A small slide's table rides on this block, which straddles a rail on two endless loops of 2 mm balls. Datum: the rail's foot and centre plane.

- Rail: 9 mm wide, 6.5 mm high. Loaded balls centred 4.85 mm out and 4.5 mm up, pressing at 45 degrees.
- Unloaded balls return through the block. End pieces turn them on a 1.65 mm radius, in whatever plane you set.
- Table: face 10 mm up, side shoulder 10 mm out and 3 mm high. Four M3 screws, 15 mm across by 16 mm along, need 3 mm of full thread.
- A shoulder on the bed is 1.7 mm high.
- End pieces: M1.6 screws 5.5 mm out and 7.9 mm up, reaching in 1.8 mm; press pegs 1.28 mm across and 1.5 mm long, 8.2 mm out and 8.1 mm up.
- Load 3.5 kN down, 1 kN up or sideways; mass under 25 g; humid air.
- 50,000 a year, from a works whose saw cannot take such short pieces.

I part the block off drawn U profile on a lathe, then face, drill, tap, harden and grind it. The steel is 440C, for hard raceways that resist rust.

At 29.9 mm long it holds about 15 balls a row, so 3.5 kN puts 3500 / (2 x 15 x 0.707) = 165 N on each. Mass is about 22 g. The raceways open by 0.012 mm over the last 3 mm, so balls load gradually.

The table's holes reach down to 5.5 mm. A return bore level with the raceway would top out at 5.6 mm and cut into them. I tilt the loop 12 degrees down and out, which leaves 0.59 mm between.

Outside, only two lands on top and one on each side are ground; the strip between and the sides below are set back. A relief at each groove's bottom clears the wheel. The foot is 2 mm up, 0.3 mm above the shoulder. Peg holes of 1.2 mm give a press fit.

The part in CadQuery (millimetres):

```python
"""Carriage body."""

from math import cos, radians, sin, sqrt
import cadquery as cq

RAIL_W = 9
RAIL_H = 6.5
BALL_D = 2  # drawn without play, which is set by picking balls in micrometre steps
RACE_Y, RACE_Z = 4.85, 4.5  # centre line of a loaded row
ARC_R = 0.55 * BALL_D  # flanks of the Gothic arch, calculated at 3 kN dynamic and 4.4 kN static
ARC_OFFSET = (ARC_R - BALL_D / 2) / sqrt(2)  # contact at 45 degrees
RELIEF_W, RELIEF_Y = 0.5, 5.75  # grinding relief at each groove's bottom: width, and centre of its round floor
CROWN, CROWN_L = 0.012, 3  # the body's raceways are eased at both ends, so that a ball takes up its load gradually
TURN_R, RETURN_D = 1.65, 2.2
LOOP_TILT = 12  # each loop slopes down and out, so that its return bore passes under the table's threads
TURN_Y, TURN_Z = RACE_Y + TURN_R * cos(radians(LOOP_TILT)), RACE_Z - TURN_R * sin(radians(LOOP_TILT))
RETURN_Y, RETURN_Z = 2 * TURN_Y - RACE_Y, 2 * TURN_Z - RACE_Z
BODY_L, BODY_W, BODY_TOP, BODY_BOTTOM = 29.9, 20, 10, 2
BODY_CHAMFER = 0.2
STRIP_W, STRIP_DEPTH = 10, 0.2  # sunk strip between the ground lands
DATUM_Z, SIDE_RELIEF = 5.3, 0.1  # foot of the ground land on each side, and the step below it
RUN_OUT, RUN_OUT_W = 0.25, 0.6  # the groove between them
CHANNEL_W, CHANNEL_Z, CHANNEL_R = RAIL_W + 0.6, RAIL_H + 0.3, 0.5
MOUNT_D, MOUNT_PITCH, MOUNT_DEPTH = 3, 0.5, 3  # M3 for the table
MOUNT_ALONG, MOUNT_ACROSS = 16, 15
MOUNT_TAPPED = MOUNT_DEPTH + 1.5 * MOUNT_PITCH  # with the lead of a bottoming tap
MOUNT_CORE, MOUNT_DRILLED, MOUNT_CSK = 2.5, 4.5, 3.3  # flat-bottomed above the return bore
LEAD_IN_D = 2.4  # chamfered mouths of the ball paths
PEG_D = 1.2
PEG_Y = 8.2
PEG_Z = 8.1
PEG_DRILLED = 2
SCREW_D = 1.6
SCREW_PITCH = 0.35
SCREW_Y, SCREW_Z = 5.5, 7.9
SCREW_TAPPED = 3.4
SCREW_DRILLED = 4


def both_sides(y, z):
    return [(y, z), (-y, z)]


def raceway(x, stock=0):
    """Gothic arch groove of the body, as a closed wire at x."""
    r = ARC_R - stock
    y = RACE_Y - ARC_OFFSET
    half = sqrt(r**2 - ARC_OFFSET**2)
    return (
        cq.Workplane("YZ", origin=(x, 0, 0))
        .moveTo(y - half, RACE_Z)
        .threePointArc((y, RACE_Z + r - ARC_OFFSET), (y + half, RACE_Z))
        .threePointArc((y, RACE_Z - r + ARC_OFFSET), (y - half, RACE_Z))
        .close()
    )


def body_section():
    """Outline of the body, without the channel."""
    side, land = BODY_W / 2 - SIDE_RELIEF, BODY_W / 2
    half = [
        (side - BODY_CHAMFER, BODY_BOTTOM),
        (side, BODY_BOTTOM + BODY_CHAMFER),
        (side, DATUM_Z - RUN_OUT_W),
        (land - RUN_OUT, DATUM_Z - RUN_OUT_W),
        (land - RUN_OUT, DATUM_Z),
        (land, DATUM_Z),
        (land, BODY_TOP - BODY_CHAMFER),
        (land - BODY_CHAMFER, BODY_TOP),
        (STRIP_W / 2, BODY_TOP),
        (STRIP_W / 2, BODY_TOP - STRIP_DEPTH),
    ]
    return half + [(-y, z) for y, z in reversed(half)]


body = (
    cq.Workplane("YZ")
    .polyline(body_section())
    .close()
    .pushPoints(both_sides(RETURN_Y, RETURN_Z))
    .circle(RETURN_D / 2)
    .extrude(BODY_L / 2, both=True)
)
channel = (
    cq.Workplane("YZ")
    .rect(CHANNEL_W, 2 * CHANNEL_Z)
    .extrude(BODY_L / 2, both=True)
    .edges("|X")
    .fillet(CHANNEL_R)
)
groove = raceway(-BODY_L / 2).extrude(BODY_L)
relief = (
    cq.Workplane("YZ")
    .pushPoints(both_sides((RACE_Y + RELIEF_Y) / 2, RACE_Z))
    .slot2D(RELIEF_Y - RACE_Y + RELIEF_W, RELIEF_W)
    .extrude(BODY_L / 2, both=True)
)
body = body.cut(channel).cut(groove).cut(groove.mirror("XZ")).cut(relief)

# crowning
full, eased = raceway(BODY_L / 2 - CROWN_L).val(), raceway(BODY_L / 2, -CROWN).val()
crown = cq.Workplane(obj=cq.Solid.makeLoft([full, eased], True))
for tool in (crown, crown.mirror("XZ")):
    body = body.cut(tool).cut(tool.mirror("YZ"))

body = (
    body.copyWorkplane(cq.Workplane("XY", origin=(0, 0, BODY_TOP)))
    .rarray(MOUNT_ALONG, MOUNT_ACROSS, 2, 2)
    .cskHole(MOUNT_D, MOUNT_CSK, 90, MOUNT_TAPPED)
    .rarray(MOUNT_ALONG, MOUNT_ACROSS, 2, 2)
    .hole(MOUNT_CORE, MOUNT_DRILLED)
)

lead_in = cq.Solid.makeCone(0, LEAD_IN_D / 2, LEAD_IN_D / 2, cq.Vector(0, 0, -LEAD_IN_D / 2))
for end in (1, -1):
    end_face = cq.Plane(origin=(end * BODY_L / 2, 0, 0), xDir=(0, end, 0), normal=(end, 0, 0))
    body = (
        body.copyWorkplane(cq.Workplane(end_face))
        .pushPoints(both_sides(SCREW_Y, SCREW_Z))
        .hole(SCREW_D, SCREW_TAPPED)
        .pushPoints(both_sides(SCREW_Y, SCREW_Z))
        .hole(SCREW_D - SCREW_PITCH, SCREW_DRILLED)
        .pushPoints(both_sides(PEG_Y, PEG_Z))
        .hole(PEG_D, PEG_DRILLED)
        .pushPoints(both_sides(RACE_Y, RACE_Z) + both_sides(RETURN_Y, RETURN_Z))
        .eachpoint(lambda loc: lead_in.moved(loc), useLocalCoordinates=True, combine="cut")
    )

result = body
```
